- Hollow motor shaft of a robot wrist joint; turns at 3,000 rpm.
- Positions from the joint's mouth, inward.
- A 12 mm cable tube runs right through it, in a plastic bush of 13 mm outside diameter.
- Lip seals: 15 mm track at 9 to 12, and 16 mm track at 28.5 to 31.5.
- Gear's wave generator at 13 to 20; brake hub from 64 to 72; encoder hub up to 80.2, with 0.6 mm of adjustment. All three have 16 mm bores with a flat 0.5 mm deep.
- Ball bearings 17 x 26 x 5 start at 33.5 and 57. Both rings are to be pressed.
- Magnet ring, 19 mm bore, at 41.5 to 54.5, bonded.
- Torque 0.4 N m at most.
- 60 a year.

Torque hardly matters: at the 15 mm nose with its 13 mm bore, 0.4 N m gives 1.4 MPa. Seals, bearings and the tube inside set every diameter, so walls of 1 mm are enough.

I turn it from C45 bar, because the two seal tracks have to be hardened and then ground; a soft track would wear under the lips at 2.5 m/s.

The diameters step up from the nose: 15, 16, 17.01 for the front bearing, 18.95 for the magnet ring. A 21.95 mm collar, 2 mm wide, stops the magnets at 41.5. Behind them it steps down to 17.01 and 16 again, so everything slides on from its own end.

Two milled flats carry the torque, one under the wave generator and one under brake and encoder hubs. The shaft ends at 79.6, which leaves the encoder its 0.6 mm of adjustment.

The model, in CadQuery:

```python
"""Small rotor shaft."""

import cadquery as cq


class Small:
    """J4 and J5, laid out like the large joint. Inside."""

    # Hat-type strain wave unit of size 14, which bears 74 N m against 28
    spline_z, spline_w, bearing_w, hat_w = 12, 6, 15, 2.5
    rotor_seal, nose_seal = (16, 24, 3), (15, 21, 3)
    ball, shaft_bore, magnet_bore, flat = (17, 26, 5), 13, 19, 0.5
    stator_l = 17
    post_l = 20


ENCODER_L, ENCODER_GAP = 2, 1.3  # a ring stands off the board by its reader's 0.9 and 0.4 of air
HUB_PLAY = 0.6
j = Small  # the joint's stack, from its mouth inward
j.nose_seal_z = j.spline_z - j.nose_seal[2]
j.nose_room_z = j.nose_seal_z - 1.5
j.bearing_z = j.spline_z + j.spline_w
j.hat_z = j.bearing_z + j.bearing_w
j.web_z = j.hat_z + j.hat_w
j.front_ball_z = j.web_z - 2
j.stator_z = j.front_ball_z + j.ball[2] + 1
j.rear_ball_z = j.stator_z + j.stator_l + 0.5
j.brake_z = j.rear_ball_z + j.ball[2] + 1.5
j.board_z = j.brake_z + j.post_l
j.encoder_z = j.board_z - ENCODER_GAP - ENCODER_L
j.shaft_end = j.rotor_seal[0]
LEAD_IN = 0.5
CHAMFER = 0.3


def shaft_flats(j):
    """Where the wave generator sits, and the brake's hub with the encoder ring."""
    return [(j.spline_z + 1, j.bearing_z + 2), (j.brake_z + 0.5, j.encoder_z - HUB_PLAY)]


def rotor_shaft(j, stock=0):
    """Its front is hardened and ground for the two seals; stock is what the lathe leaves there."""
    end, seat, magnet, bore = j.shaft_end / 2, j.ball[0] / 2 + 0.005, j.magnet_bore / 2 - 0.025, j.shaft_bore / 2
    (front, _), (_, rear) = shaft_flats(j)
    collar, nose, tip = j.stator_z + 2, j.nose_seal[0] / 2 + stock, j.nose_room_z + 0.7
    seat_end = j.rear_ball_z + j.ball[2]
    profile = [
        (bore, tip),
        (nose - LEAD_IN, tip),
        (nose, tip + LEAD_IN),
        (nose, front),
        (end + stock - CHAMFER, front),
        (end + stock, front + CHAMFER),
        (end + stock, j.front_ball_z - 1),
        (seat, j.front_ball_z),
        (seat, j.stator_z - 1),
        (magnet, j.stator_z - 1),
        (magnet, j.stator_z),
        (magnet + 1.5, j.stator_z),
        (magnet + 1.5, collar),
        (magnet, collar),
        (magnet, j.rear_ball_z - CHAMFER),
        (magnet - CHAMFER, j.rear_ball_z),
        (seat, j.rear_ball_z),
        (seat, seat_end - CHAMFER),
        (seat - CHAMFER, seat_end),
        (end, seat_end),
        (end, rear - CHAMFER),
        (end - CHAMFER, rear),
        (bore + CHAMFER, rear),
        (bore, rear - CHAMFER),
    ]
    shaft = cq.Workplane("XZ").polyline(profile).close().revolve(360, (0, 0, 0), (0, 1, 0))
    for z0, z1 in shaft_flats(j):
        shaft = shaft.cut(
            cq.Workplane("XY", origin=(end - j.flat, 0, z0)).box(end, 2 * end, z1 - z0, centered=(False, True, False))
        )
    return shaft


result = rotor_shaft(Small)
```
